Three motors are serviced through a 216 × 336 mm window in the front of a robot's arm, and this cover closes it. The arm is held at 0.035 bar above the booth, so the joint must stay tight on a rubber gasket that is 1 mm thick when squeezed. Measured from the window's centre, the arm has twelve M8 threads at (±122, ±160), (±122, ±53) and (±63, ±183). The front of the arm is 276 mm wide there. The cover rides on a moving arm in a damp, dusty booth and comes off for service. One per robot, 200 a year.

The pressure pushes with 0.0035 × 216 × 336 = 254 N, only 21 N for each screw. What matters is that the plate stays flat on its gasket between screws up to 126 mm apart. A 6.35 mm plate does that, and the pressure bends it with no more than about 3 MPa.

I use 5052 aluminium: it resists damp, and the arm has to lift it. The cover needs no ribs or flanges, so it is cut flat by laser, its edges are broken and it is painted.

The outline is 270 × 392 mm, 13 mm beyond the outermost screw centres at the sides and ends. Its corners are cut off along the line of the screws and rounded to 12 mm. Holes of 9 mm let the M8 screws find their threads.

The model, in build123d:

```python
"""Arm cover."""

from typing import NamedTuple
from build123d import *

class Bolts(NamedTuple):
    """A screwed joint. Its face lies on the tapped piece, with z toward the heads."""
    face: Location
    spots: list
    size: int
    length: int
    grip: float  # from the face to the seat of the head
    sunk: float = 0  # counterbore above that seat
    kind: str = "ISO4762"
    dowels: tuple = ()  # the last only keeps the piece from turning about the first, or about a pilot
    dowel: int = 0
    grade: str = ""  # where 8.8 is not enough


def four(x, y):
    return [(x, y), (-x, y), (-x, -y), (x, -y)]


HERE = Location()
GASKET = 1
CLEAR = {3: 3.4, 4: 4.5, 5: 5.5, 6: 6.6, 8: 9, 10: 11, 12: 13.5, 16: 17.5, 20: 22}
COVER_OUTLINE = [(76, 196), (135, 172)]
COVER_THICK = 6.35
COVER_BOLTS = Bolts(HERE, four(122, 160) + four(122, 53) + four(63, 183), 8, 18, COVER_THICK + GASKET)
CUT = Mode.SUBTRACT


def outline(corners):
    """A polygon of (x, y) or (x, y, radius)."""
    if sum(a[0] * b[1] - a[1] * b[0] for a, b in zip(corners, corners[1:] + corners[:1])) < 0:
        corners = corners[::-1]
    with BuildSketch() as sketch:
        Polygon(*[c[:2] for c in corners], align=None)
        for x, y, radius in (c for c in corners if len(c) > 2):
            fillet(sketch.vertices().sort_by_distance((x, y, 0))[0], radius)
    return sketch.face()


def clearance(bolts):
    return CLEAR[bolts.size], bolts.spots


def cover_outline():
    (a, b), (c, d) = COVER_OUTLINE
    return outline([(x, y, 12) for x, y in ((a, b), (-a, b), (-c, d), (-c, -d), (-a, -b), (a, -b), (c, -d), (c, d))])


face = cover_outline()
thick = COVER_THICK
holes = [clearance(COVER_BOLTS)]
windows = ()

with BuildPart() as plate:
    with BuildSketch():
        add(face)
        for window in windows:
            add(window, mode=CUT)
        for across, spots in holes:
            with Locations(*spots):
                Circle(across / 2, mode=CUT)
    extrude(amount=thick)

result = plate.part
```
